Design the fixed deck inside a child's prosthetic wrist, which ties gearmotor, bearing and housing together. Heights are from the forearm face, positions from the wrist axis, in mm.

- Housing: bore 34; radial M3 screws at height 14.7, at 35° and every 90°, reach in to radius 12.3.
- Gearmotor below: top face 11.4, output at (12, 0) with a 4 mm pilot, M1.6 threads at (7, ±4). Pinion 7.3 across, 13.9 to 17.
- Turning wheel: 18.7 across, underside 14.02.
- Bearing ring: 26 across, underside 18. Its cap, underside 19.1, has M2 threads at radius 14.9, at 55, 145, 248 and 325°.
- Slip-ring spindle: end at 14.4, flats 3 apart facing x, inside a turning 6.5 bore. The slip ring's turning capsule fills that bore from 16.5 up; setting the wheel's clutch shifts capsule and spindle a little in height. Hold the spindle from turning; its leads and 2.6 thick plugs go down to both sides in y.
- Circuit board: top at 7, M1.6 holes at (±7.5, -8.6).

Twist 0.8 N m, tilt 1 N m; 300 yearly.

Everything hangs on one deck, so I make it in one piece from 6061-T6: a turned blank with the bearing's seat, then milled from both sides.

The deck runs from 11.4 to 13.6 mm, which leaves 0.4 mm under the wheel. Countersunk motor screws stay below its surface. A rim rises round the wheel to 19 mm. It seats the bearing 1 mm deep and stops 0.1 mm short of the cap, so the cap clamps the bearing and not the rim. The rim is 5 mm thick, enough for the radial threads, and an 8 mm pocket in it clears the pinion.

In the middle a 6 mm post stands inside the turning bore. A slot of 3.1 mm splits it into a fork that holds the spindle's flats but lets it slide. The slot runs on across the whole deck, so the leads and their plugs pass down through it. Two posts, 4 mm thick, reach down to the board.

CAD program (build123d, mm):

```python
"""Wrist carrier. A deck with a rim for the bearing and the radial screws, and a fork for the slip ring; gearmotor and inlet board hang below."""

import math
from build123d import *

def polar(radius, angle, about=(0, 0)):
    return (about[0] + radius * math.cos(math.radians(angle)), about[1] + radius * math.sin(math.radians(angle)))


FLOAT = 0.1  # a small gap
LEAD_IN = 0.3
CLEAR = {1.6: 1.8, 2: 2.2, 3: 3.4}  # clearance holes
SUNK_HEAD, SINK = {1.6: (3, 1), 2: (3.8, 1.2)}, 0.1  # the largest heads of ISO 7046, across and high, and how far they lie under the face
COUNTERSINK = {d: d + 2 * (high + SINK) for d, (_, high) in SUNK_HEAD.items()}
WRIST_WHEEL, WRIST_PINION = (0.5, 36, -0.3), (0.5, 12, 0.3)


def pitch_radius(gear):
    return gear[0] * gear[1] / 2


RADIAL_Z = 14.7
RADIAL_FIRST = 35
RADIAL_ANGLES = [RADIAL_FIRST + 90 * k for k in range(4)]
WRIST_BORE = 34
BEARING_D = 26
BEARING_Z = 18
RIM_TOP, LAND_D = 19, 23.6  # carrier and cap clamp the outer ring outside this circle
RING_SCREWS = [polar(14.9, a) for a in (55, 145, 248, 325)]
CARRIER_D = WRIST_BORE - 0.1
DECK_Z, DECK_TOP = 11.4, 13.6
WRIST_AXIS = (pitch_radius(WRIST_WHEEL) + pitch_radius(WRIST_PINION), 0)  # the gearmotor's output
PINION_POCKET_D = 8
WRIST_MOTOR_SCREWS = [(-5, side * 4) for side in (-1, 1)]  # from the output
MOTOR_BOSS_D = 4  # the gearmotor's pilot
SLIP_RING_Z = 16.5
SLIP_STUB_FLATS = 3
FORK_D, FORK_TOP = 6, SLIP_RING_Z - 0.4  # the slip ring rises and falls with the setting of the clutch
LEAD_SLOT_W, LEAD_SLOT_TOP = SLIP_STUB_FLATS + FLOAT, DECK_TOP + 0.2  # across the deck, for the slip ring's leads; their plugs pass it
INLET_CENTRE = (0, -9.8)
INLET_TOP = 7
INLET_HOLES, POST_D = [(side * 7.5, 1.2) for side in (-1, 1)], 4  # the holes are placed from the board's centre
POSTS = [(INLET_CENTRE[0] + x, INLET_CENTRE[1] + y) for x, y in INLET_HOLES]


def section(*points):
    """A half section for revolving about z: (radius, z), or (radius, z, chamfer)."""
    spots, out = [Vector(p[0], 0, p[1]) for p in points], []
    for k, (p, spot) in enumerate(zip(points, spots)):
        out += [spot + (spots[n % len(spots)] - spot).normalized() * p[2] for n in (k - 1, k + 1)] if len(p) > 2 else [spot]
    return Face(Wire.make_polygon(out))


def drilled(d, depth, core=None, core_depth=None):
    """A blind hole from z = 0 down, with the drill's point; a tapped one has its core drilled deeper."""
    r, end = (core or d) / 2, core_depth or depth
    thread = [(d / 2, -depth), (r, -depth)] if core else []
    return Solid.revolve(section((0, 0), (d / 2, 0), *thread, (r, -end), (0, -end - r * math.tan(math.radians(20)))), 360, Axis.Z)


def sunk(d, depth, room=None):
    """A clearance hole from z = 0 down, countersunk; with room, the cone ends in a counterbore that wide."""
    cone, r = COUNTERSINK[d] / 2, CLEAR[d] / 2
    mouth = [(room / 2, 0), (room / 2, room / 2 - cone)] if room else [(cone, 0)]
    return Solid.revolve(section((0, 0), *mouth, (r, r - cone), (r, -depth), (0, -depth)), 360, Axis.Z)


UPSIDE_DOWN = Rot(180, 0, 0)
LOWEST = (Align.CENTER, Align.CENTER, Align.MIN)


def radial(angle, radius):
    """On the wrist's side, z pointing outward."""
    return Rot(0, 0, angle) * Pos(radius, 0, RADIAL_Z) * Rot(0, 90, 0)


RADIAL_THREAD, RADIAL_CORE, POST_THREAD, POST_CORE = 6.6, 7.4, 3.7, 4.5
DECK_SCREWS = [(WRIST_AXIS[0] + x, y) for x, y in WRIST_MOTOR_SCREWS]

with BuildPart() as carrier:
    revolve(section((0, DECK_Z), (CARRIER_D / 2, DECK_Z), (CARRIER_D / 2, RIM_TOP, LEAD_IN), (BEARING_D / 2, RIM_TOP, LEAD_IN), (BEARING_D / 2, BEARING_Z), (LAND_D / 2, BEARING_Z),
                    (LAND_D / 2, DECK_TOP), (FORK_D / 2, DECK_TOP), (FORK_D / 2, FORK_TOP), (0, FORK_TOP)), Axis.Z)
    with Locations((0, 0, DECK_Z)):
        Box(LEAD_SLOT_W, WRIST_BORE, LEAD_SLOT_TOP - DECK_Z, align=LOWEST, mode=Mode.SUBTRACT)
        Box(LEAD_SLOT_W, FORK_D + 1, FORK_TOP - DECK_Z, align=LOWEST, mode=Mode.SUBTRACT)
    with Locations((*WRIST_AXIS, RIM_TOP)):
        CounterBoreHole(MOTOR_BOSS_D / 2, PINION_POCKET_D / 2, RIM_TOP - DECK_TOP)
    with Locations(*[(*p, DECK_TOP) for p in DECK_SCREWS]):
        add(sunk(1.6, DECK_TOP - DECK_Z), mode=Mode.SUBTRACT)
    with Locations(*[(*p, RIM_TOP) for p in RING_SCREWS]):
        Hole(CLEAR[2] / 2)
    with Locations(*[Pos(*p, INLET_TOP) for p in POSTS]):
        Cylinder(POST_D / 2, DECK_Z - INLET_TOP, align=LOWEST)
        with Locations(UPSIDE_DOWN):
            add(drilled(1.6, POST_THREAD, 1.25, POST_CORE), mode=Mode.SUBTRACT)
    with Locations(*[radial(a, CARRIER_D / 2) for a in RADIAL_ANGLES]):
        add(drilled(3, RADIAL_THREAD, 2.5, RADIAL_CORE), mode=Mode.SUBTRACT)

result = carrier.part
```
